- Closes the underside of a vacuum pump's heater space, holds up a ceramic fibre pad and forms the floor of the terminal box beside it. Users remove it from below, with ordinary hand tools, to change the heater.
- Datums: the pump's axis and the barrel's lower rim.
- Barrel: 116.5 mm bore, with a notch 46 mm wide towards the box.
- Terminal box: 47.6 mm wide inside. The outer face of its end wall is 105 mm from the axis, and that wall's lower edge is 16.8 mm above the rim.
- Stud: M8, earthed, on the axis, ending 6 mm above the rim. A nut already on it offers a stop face 16.8 mm above the rim.
- Reset button: 4 mm across, 62 mm from the axis towards the box, ending 12.7 mm above the rim. A finger must reach it with the cover on.
- Load: the pad, 106 mm across and 12 mm thick, under 1 N.
- Indoors; the heater above the pad runs at about 320 °C.
- 200 needed yearly.

One flat piece can close both openings, because the stop face on the stud and the lower edge of the box's end wall are at the same height. The cover is therefore a 115.7 mm disc with a tongue 45.2 mm wide, reaching 105 mm from the axis. It is laser-cut and needs no bends. The outline leaves 0.4 mm to the barrel's bore and to each side of the notch.

A 9 mm centre hole passes the M8 stud. One nut below holds the disc against the stop, while the tongue's tip bears on the end wall and can't tilt upward. Removing that nut frees the cover, and the metal contact earths it through the stud.

The sheet is 1.21 mm stainless 304, which stands the heat near the boiler without a coating and carries the pad easily. It is thin enough for the reset button to stand 2.9 mm below it, through a 6 mm hole with 1 mm of room all round.

The model, in FreeCAD:

```python
"""Bottom cover. The origin is on the pump's axis at the cover's underside, 15.6 mm above the barrel's lower rim; x points to the terminal box, z up."""

import FreeCAD as App
import Part
from FreeCAD import Vector

NOTCH_W = 46
SKIRT_BORE = 116.5  # the barrel's bore round the cover
STUD_HOLE = 9
CUTOUT_X = 62
RESET_HOLE = 6
SHEET = 1.21
BOX_END = 105
BOX_GAP = 0.4

disc = Part.makeCylinder(SKIRT_BORE / 2 - BOX_GAP, SHEET)
# the tongue is the floor of the terminal box
tongue_w = NOTCH_W - 2 * BOX_GAP
tongue = Part.makeBox(BOX_END, tongue_w, SHEET, Vector(0, -tongue_w / 2, 0))
cover = disc.fuse(tongue).removeSplitter()

stud_hole = Part.makeCylinder(STUD_HOLE / 2, SHEET + 2, Vector(0, 0, -1))
reset_hole = Part.makeCylinder(RESET_HOLE / 2, SHEET + 2, Vector(CUTOUT_X, 0, -1))
cover = cover.cut(stud_hole).cut(reset_hole)

result = cover
Part.show(result)
```
